The encoder lead leaves a servo motor square to its side but has to run forward, toward the shaft end. A small fitting on the cover must guide it round and press its seal. Datum: the cover's pad, with the lead's axis in the middle.

- Pad: 21 mm along the motor, 26.2 across.
- Lead: 6.5 mm thick.
- Seal: a rubber flange, 13 mm across and 2.64 thick when free, to be squeezed to 2.2.
- Screws: two 2.2 mm tapping screws, 6.5 long with 4 mm heads, 9.4 either side. They enter bosses on the pad, 4.4 across and 2.2 high.
- Height: at most 19 mm above the pad.
- Knocks in handling; IP54 together with the seal.
- 30,000 a year, from a mould without slides if possible.

Guide and seal clamp become one moulding in glass-filled nylon, which is stiff enough to hold the rubber down between two screws.

The base covers the pad and is 4.2 mm high. A room 2.2 mm deep under it takes the seal and is just as deep as the bosses are high, so when the rim meets the pad the squeeze is right. That leaves 2 mm of plastic under the screw heads.

On the base stands a guide 12.4 mm wide, up to 12.2 mm in all. Its channel is a little over 7 mm wide, open at the top and toward the shaft end, and closed behind, so the lead can only bend forward. The guide's front slopes down along the bend. With only 0.25 mm of play round it, the lead bends right over the front edge of its hole, where this meets the channel's floor, and would chafe on a sharp one. So that edge has a radius of 1.5 mm; it leaves 0.5 mm of the 2 mm roof straight, and the cavity forms it.

The open top also settles the mould: the core makes the room, the cavity makes guide and channel, and both draw straight without a slide.

The part in CadQuery (millimetres):

```python
"""Encoder outlet."""

import cadquery as cq

DRAFT = 1
OUTLET_L = 21
OUTLET_W = 26.2
OUTLET_BASE_H = 4.2
OUTLET_H = 12.2
GUIDE_FROM = -10
GUIDE_TOP_FROM = -5
GUIDE_TO = 5.2
GUIDE_W = 12.4
OUTLET_ROOM_H = 2.2
OUTLET_RIM_T = 1.2
OUTLET_EDGE_R = 1.5
OUTLET_SCREW_Y = 9.4
OUTLET_SCREW_HOLE_D = 2.4
ENCODER_LEAD_D = 6.5
OUTLET_SCREWS = [(0, side * OUTLET_SCREW_Y) for side in (1, -1)]


def rounded_rect(length, width, radius):
    return cq.Sketch().rect(length, width).vertices().fillet(radius).reset()


way = ENCODER_LEAD_D + 0.5
# the lead's hole and channel in one; the lead bends over the round edge between them
channel = (
    cq.Workplane("XY")
    .center(-OUTLET_L / 2, 0)
    .slot2D(OUTLET_L + way + 0.1, way + 0.1)
    .extrude(OUTLET_H + 1, taper=-DRAFT)
)
passage = (
    cq.Workplane("XZ")
    .moveTo(0, 0)
    .lineTo(way / 2, 0)
    .lineTo(way / 2, OUTLET_BASE_H - OUTLET_EDGE_R)
    .tangentArcPoint((way / 2 + OUTLET_EDGE_R, OUTLET_BASE_H), relative=False)
    .lineTo(OUTLET_L, OUTLET_BASE_H)
    .lineTo(OUTLET_L, 2 * OUTLET_H)
    .lineTo(0, 2 * OUTLET_H)
    .close()
    .revolve(360, (0, 0, 0), (0, 1, 0))
    .intersect(channel)
)

outlet = (
    cq.Workplane("XY")
    .placeSketch(rounded_rect(OUTLET_L, OUTLET_W, 1.5))
    .extrude(OUTLET_BASE_H, taper=DRAFT)
    .faces(">Z")
    .edges()
    .fillet(0.4)
)
# guide that lets the lead bend toward the shaft end
guide = (
    cq.Workplane("XY")
    .placeSketch(
        rounded_rect(GUIDE_TO - GUIDE_FROM, GUIDE_W, 1).moved(
            cq.Location(cq.Vector((GUIDE_FROM + GUIDE_TO) / 2, 0, OUTLET_BASE_H))
        ),
        rounded_rect(GUIDE_TO - 0.2 - GUIDE_TOP_FROM, GUIDE_W - 0.4, 1).moved(
            cq.Location(cq.Vector((GUIDE_TOP_FROM + GUIDE_TO - 0.2) / 2, 0, OUTLET_H))
        ),
    )
    .loft()
)
room = (
    cq.Workplane("XY")
    .placeSketch(rounded_rect(OUTLET_L - 2 * OUTLET_RIM_T, OUTLET_W - 2 * OUTLET_RIM_T, 1))
    .extrude(OUTLET_ROOM_H, taper=DRAFT)
)
screw_holes = (
    cq.Workplane("XY")
    .pushPoints(OUTLET_SCREWS)
    .circle(OUTLET_SCREW_HOLE_D / 2)
    .extrude(OUTLET_H)
)

result = outlet.union(guide).cut(room).cut(passage).cut(screw_holes)
```
